An air cylinder offsets the weight of a robot's arm by pulling on a lever at the shoulder. The same lever meets the end stops.

Datum: shoulder axis; x runs through the cylinder's pin; z = 0 at the arm's face. The reducer's face is at z = 20, and the lever is gripped between the two. Both have 70 mm pilots, 3 high on the arm and 4 on the reducer, with cables through the middle. Six M10 screws pass on a 95 circle, one at −7.1°. The pin sits at x = 88, entering from z = 0: a 16 mm shoulder reaching 6 deep, then an M12 thread. It pulls 3.6 kN.

The stops are 70 mm sleeves of polyurethane on fixed posts, centred 140 from the axis at ±99.9°. Contact must come after 71° of swing, with up to 31 kN. A 6 mm setting pin passes at radius 135, +8°. Fifty a year, indoors, in paint mist.

The stops decide the shape. After 71° the sleeve's centre lies 28.9° from the lever's middle line, and the flank must just touch it. A hub of 65 mm radius tapering to an end of 22 mm radius at x = 150 does that on both sides.

The faces around it fix the thickness at 20 mm. I use S355 plate, laser-cut, then faced on both sides, since it is clamped between two machined faces. At the first screw, 47 mm out, the lever is 108 mm wide. The 31 kN acts 53 mm from the middle of that section, which bends it to about 43 MPa.

One 70 mm bore goes right through and takes both pilots, so arm and reducer are centred on the same surface. The 16.02 mm seat takes the pin's shoulder 6 deep, so the side pull goes into the seat and not the M12 thread. The hub leaves 12 mm outside the 11 mm screw holes.

CAD program (build123d, mm):

```python
"""Balance lever. It is drawn turned about the shoulder axis: the brief's x lies at ANCHOR_WAY, -112.9 degrees."""

from math import acos, atan2, cos, degrees, radians, sin
from build123d import *

SNUG = 0.02
LEAD_IN = 0.5
CLEAR = {3: 3.4, 4: 4.5, 5: 5.5, 6: 6.6, 8: 9, 10: 11, 12: 13.5, 16: 17.5}
ZERO_PIN = 6 + SNUG  # a 6 mm pin through two such holes sets a main axis to zero


def polar(r, angle):
    return r * cos(radians(angle)), r * sin(radians(angle))


def circle_of(d, count, start=0):
    return [polar(d / 2, start + 360 * k / count) for k in range(count)]


SMALL = dict(pilot=70, output=120, spigot=150, flange=185, seat=23, back=47, case=85, hub=75, end=96, bore=49,
             output_bolts=circle_of(95, 6), case_bolts=circle_of(168, 8, 22.5), hub_bolts=circle_of(62, 4))
ANCHOR = (-185, -437)  # the cylinder's fixed end, from the shoulder axis; the lever points at it when the arm is upright
ANCHOR_WAY = degrees(atan2(ANCHOR[1], ANCHOR[0]))
LEVER_T = 20
LEVER_R = 88
LEVER_HUB = 65
LEVER_L = 150
LEVER_END = 22
LEVER_ZERO = polar(135, ANCHOR_WAY + 8)
HERE = Location()


def wrapped(circles, grow=0):
    """The outline drawn taut round circles (x, y, r), anticlockwise; a negative r makes a hollow."""
    rounds = [(Vector(x, y), r + grow) for x, y, r in circles]
    lines = []
    for (p, r), (q, s) in zip(rounds, rounds[1:] + rounds[:1]):
        way = atan2((q - p).Y, (q - p).X) - acos((r - s) / (q - p).length)
        lines.append((p + Vector(cos(way), sin(way)) * r, q + Vector(cos(way), sin(way)) * s))
    edges = []
    for (a, b), (c, _) in zip(lines, lines[1:] + lines[:1]):
        edges += [Edge.make_line(a, b), Edge.make_tangent_arc(b, b - a, c)]
    return Face(Wire(edges))


def outline(points):
    return Face(Wire.make_polygon(points))


def boss(face, z0, z1, on=HERE, mode=Mode.ADD):
    extrude(on * Pos(0, 0, z0) * face, z1 - z0, dir=Plane(on).z_dir, mode=mode)


def half_section(profile, edge=0):
    """The face that is revolved; its square outside corners are chamfered by edge."""
    points = [Vector(d / 2, 0, z) for d, z in profile]
    hand = sum(a.cross(b).Y for a, b in zip(points, points[1:] + points[:1]))
    out = []
    for a, b, c in zip(points[-1:] + points, points, points[1:] + points[:1]):
        u, v = b - a, c - b
        if edge and b.X > 0 and abs(u.dot(v)) < 1e-6 and u.cross(v).Y * hand > 0 and min(u.length, v.length) > 2.5 * edge:
            out += [b - u.normalized() * edge, b + v.normalized() * edge]
        else:
            out.append(b)
    return outline(out)


def rounds(points, d, z0, z1, on=HERE, mode=Mode.ADD):
    with Locations([on * Pos(x, y, (z0 + z1) / 2) for x, y in points]):
        Cylinder(d / 2, abs(z1 - z0), mode=mode)


def holes(points, d, z0, z1, on=HERE):
    rounds(points, d, z0, z1, on, Mode.SUBTRACT)


def bored(points, profile, face, way, on):
    tool = Solid.revolve(half_section([(d, face + way * z) for d, z in profile]), 360, Axis.Z)
    add([on * Pos(x, y) * tool for x, y in points], mode=Mode.SUBTRACT)


def fitted(at, d, face, to, on=HERE):
    """A bored fit with its lead-in."""
    bored([at], [(0, 0), (d + 2 * LEAD_IN, 0), (d, LEAD_IN), (d, abs(to - face)), (0, abs(to - face))], face, 1 if to > face else -1, on)


def pin_seat(at, top):
    holes([at], 16.02, 0, 6)
    holes([at], 12, 6, top)


pin = polar(LEVER_R, ANCHOR_WAY)
with BuildPart() as p:
    boss(wrapped([(0, 0, LEVER_HUB), (*polar(LEVER_L, ANCHOR_WAY), LEVER_END)]), 0, LEVER_T)
    holes([LEVER_ZERO], ZERO_PIN, 0, LEVER_T)
    fitted((0, 0), SMALL["pilot"], 0, LEVER_T)
    holes(SMALL["output_bolts"], CLEAR[10], 0, LEVER_T)
    pin_seat(pin, LEVER_T)

result = p.part
```
